One shaft carries fan, brake, rotor and first pinion of a hoist motor giving 3.9 N m at 2500 rpm. From the front face of the rear 6203 bearing, positive toward the gearbox, in mm: fan −41 to −22, bore 15 with a flat 6 from the axis, held by a DIN 471 circlip at its outer end; seal for 17 mm, −19 to −14; sliding brake disc 4 to 29, with a spline of module 1 and 22 teeth, passing 7 N m; its spring, 27 inside, 29 to 61; rotor core 61 to 132, bore 25; 6204 bearing 181 to 195, its outer ring against a shim of 0.1 to 1.9, drawn as 1, which shifts the shaft in the next seal; seal for 20 mm, 196.5 to 202.5; and a 110-tooth wheel, module 1.25, shift −0.4, face 219.5 to 234.5, on an axis 75 away, to be driven 11:1. Core, spring, disc and rear bearing go on from the fan end, the 6204 from the other. Yearly need: 30,000.

11:1 against 110 teeth asks for a 10-tooth pinion. Its root is only 10.4 mm across, with no room for a bore and key, so it is cut on the shaft. That sets the material: 20MnCr5, case-hardened to 60 HRC for the teeth.

The diameters follow the order of assembly. From the fan end they rise from 15 and 17 to the 24 mm spline and the 25.04 mm core seat, and stop at a 27.5 mm collar. The core is pressed against one end of this collar, and the 6204 bears on the other. A 24.8 mm guide lines the core up before it grips. The pinion, 16 mm over its tips, passes through the 6204.

Behind spline and pinion a neck lets the hob run out. The pinion's neck, 10.1 mm, is the weakest place: 664 N of tooth force × 20.5 mm gives about 134 MPa in bending.

The shaft is turned, hobbed and hardened, then its seats are ground between centres, so that all run true to one axis.

The model, in CadQuery:

```python
"""Rotor shaft. Its axis is Z, positive toward the gearbox; stations are heights on Z, and the brief's zero, the front face of the rear bearing, is at 50."""

import cadquery as cq
from math import acos, atan2, cos, degrees, hypot, pi, radians, sin, tan

SLIP = 0.04
ROTOR_PRESS = 0.04
JOURNAL_FIT = 0.008
LEAD_IN = 0.5
CENTRE_D, CENTRE_DEPTH = 4.25, 3.68  # DIN 332 A 2 x 4.25 without its pilot
MOTOR_PINION = (1.25, 10, 0.4)
SPLINE = (1, 22, 0)
PRESSURE_ANGLE = 20
B6203 = (17, 40, 12)
B6204 = (20, 47, 14)
FRONT_SEAL = (20, 35, 6)
FAN_GROOVE = (14.3, 1.1)
FIRST_WHEEL_X, FIRST_FACE = 269.5, 15
REAR_BEARING_X, FRONT_BEARING_X = 38, 231
BRAKE_SHIM, SHIM_X = (37, 47, 1), FRONT_BEARING_X + B6204[2]  # DIN 988, picked from 0.1 to 1.9
FRONT_SEAL_X = SHIM_X + BRAKE_SHIM[2] + 0.5
SEAL_LAND_X = FRONT_SEAL_X + FRONT_SEAL[2] + 2  # the ground land runs on past the lip with any shim
FAN_X = 9
FAN_HUB = 19
FAN_SEAT_D = 15
FAN_FLAT = 6
ROTOR_X = 111
ROTOR_LENGTH = 71
ROTOR_SEAT_D = 25
ROTOR_COLLAR_D = 27.5
BRAKE_SPRING = {"wire": 2.5, "outer": 32, "active_coils": 3.5, "free_length": 56, "fitted_length": 32}  # 106 N: the brake holds 7 N m, the rated load asks 3.2
SPLINE_X = (REAR_BEARING_X + B6203[2], ROTOR_X - BRAKE_SPRING["fitted_length"])
PINION_X = (FIRST_WHEEL_X - 3, FIRST_WHEEL_X + FIRST_FACE + LEAD_IN)


def polar(radius, angle):
    return radius * cos(radians(angle)), radius * sin(radians(angle))


def outline(*corners):
    """A polygon; a third number rounds that corner."""
    points = [corner[:2] for corner in corners]
    sketch = cq.Sketch().polygon([*points, points[0]])
    for x, y, radius in (corner for corner in corners if len(corner) == 3):
        sketch.reset().vertices(cq.selectors.NearestToPointSelector((x, y, 0))).fillet(radius)
    return sketch.reset()


def shaft_end(radius, height, way, size=LEAD_IN):
    """The corners of a chamfer, in rising order; the round lies on from it that way."""
    return [(radius - size, height), (radius, height + way * size)][::way]


def press_end(radius, height, way):
    """A lead-in of 15 degrees for a press fit or a seal's lip."""
    return [(radius - 0.4, height), (radius, height + way * 1.5)][::way]


def undercut(radius, height, way):
    """DIN 509 E 0.6 x 0.2 at a shoulder; the seat lies on from it that way."""
    return [(radius - 0.2, height, 0.6), (radius - 0.2, height + way * 1.2), (radius, height + way * 2)][::way]


def between_centres(corners):
    """Revolves a shaft's outside, with a centre hole in each end."""
    start, end = corners[0][1], corners[-1][1]
    section = outline((0, start + CENTRE_DEPTH), (CENTRE_D / 2, start), *corners, (CENTRE_D / 2, end), (0, end - CENTRE_DEPTH))
    return cq.Workplane("XZ").placeSketch(section).revolve(360, (0, 0, 0), (0, 1, 0))


def tip_radius(gear):
    module, teeth, shift = gear
    return module * (teeth / 2 + 1 + shift)


def tooth_gaps(gear, start, end):
    """The gaps between involute teeth with the root fillet of an ISO 53 hob, the first tooth on +X."""
    module, teeth, shift = gear
    pressure, pitch, nose = radians(PRESSURE_ANGLE), module * teeth / 2, 0.38 * module
    base, tip, dedendum = pitch * cos(pressure), tip_radius(gear), 1.25 * module
    sunk = dedendum - shift * module - nose
    aside = pi * module / 4 - dedendum * tan(pressure) - nose * (1 - sin(pressure)) / cos(pressure)

    def on_fillet(normal):
        across, out = sunk / tan(normal) + nose * cos(normal), pitch - sunk - nose * sin(normal)
        return hypot(across, out), 180 / teeth - degrees(atan2(across, out) - (sunk / tan(normal) - aside) / pitch)

    def on_involute(radius):
        roll = acos(base / radius)
        return radius, degrees(module * (pi / 2 + 2 * shift * tan(pressure)) / (2 * pitch) + tan(pressure) - pressure - tan(roll) + roll)

    root = [on_fillet(radians(normal)) for normal in (PRESSURE_ANGLE, 28, 42, 65)]
    flank = [root[0], *[on_involute(root[0][0] + share * (tip - root[0][0])) for share in (0.15, 0.4, 0.7, 1)]]
    gap = [*root, (pitch - sunk - nose, 180 / teeth), *[(radius, 360 / teeth - angle) for radius, angle in root[::-1]]]

    gaps = cq.Workplane("XY", origin=(0, 0, start)).circle(1.5 * tip)
    for centre in (360 * k / teeth for k in range(teeth)):
        gaps = (
            gaps.spline([polar(radius, centre - angle) for radius, angle in flank])
            .threePointArc(polar(tip, centre), polar(tip, centre + flank[-1][1]))
            .spline([polar(radius, centre + angle) for radius, angle in flank[::-1]])
            .spline([polar(radius, centre + angle) for radius, angle in gap])
        )
    return gaps.close().extrude(end - start)


def ring_groove(groove, end, surface_d):
    d, width = groove
    return cq.Workplane("XY", origin=(0, 0, end - width)).circle(surface_d / 2).circle(d / 2).extrude(width)


def rotor_shaft_section():
    """Fan seat, rear journal, brake spline, core seat, collar, front journal and pinion, with a neck for each hob to run out in; heights are stations."""
    fan, rear, seat, front = (FAN_SEAT_D - SLIP) / 2, (B6203[0] + JOURNAL_FIT) / 2, (ROTOR_SEAT_D + ROTOR_PRESS) / 2, (B6204[0] + JOURNAL_FIT) / 2
    spline, pinion, collar, guide = tip_radius(SPLINE), tip_radius(MOTOR_PINION), ROTOR_COLLAR_D / 2, ROTOR_SEAT_D / 2 - 0.1
    waist, neck = spline - 2.35 * SPLINE[0], pinion - 2.35 * MOTOR_PINION[0]
    step, stop = FAN_X + FAN_HUB, ROTOR_X + ROTOR_LENGTH
    return [*shaft_end(fan, FAN_X - 4, 1), (fan, step), *press_end(rear, step, 1), *undercut(rear, SPLINE_X[0], -1), *shaft_end(spline, SPLINE_X[0], 1),
            (spline, SPLINE_X[1] - 3), (waist, SPLINE_X[1], 1), (waist, SPLINE_X[1] + 10, 3), (guide, SPLINE_X[1] + 16), (guide, ROTOR_X - 2), (seat, ROTOR_X),
            *undercut(seat, stop, -1), *shaft_end(collar, stop, 1, 0.3), *shaft_end(collar, FRONT_BEARING_X, -1), *undercut(front, FRONT_BEARING_X, 1),
            *press_end(front, SEAL_LAND_X, -1), (neck, SEAL_LAND_X, 2), (neck, PINION_X[0], 1.5), (pinion, FIRST_WHEEL_X), *shaft_end(pinion, PINION_X[1], -1)]


fan_flat = (
    cq.Workplane("XY")
    .box(6, FAN_SEAT_D, FAN_X + FAN_HUB, centered=(False, True, False))
    .translate((FAN_FLAT, 0, 0))
)

result = (
    between_centres(rotor_shaft_section())
    .cut(ring_groove(FAN_GROOVE, FAN_X, FAN_SEAT_D))
    .cut(tooth_gaps(SPLINE, *SPLINE_X))
    .cut(tooth_gaps(MOTOR_PINION, *PINION_X))
    .cut(fan_flat)
)
```
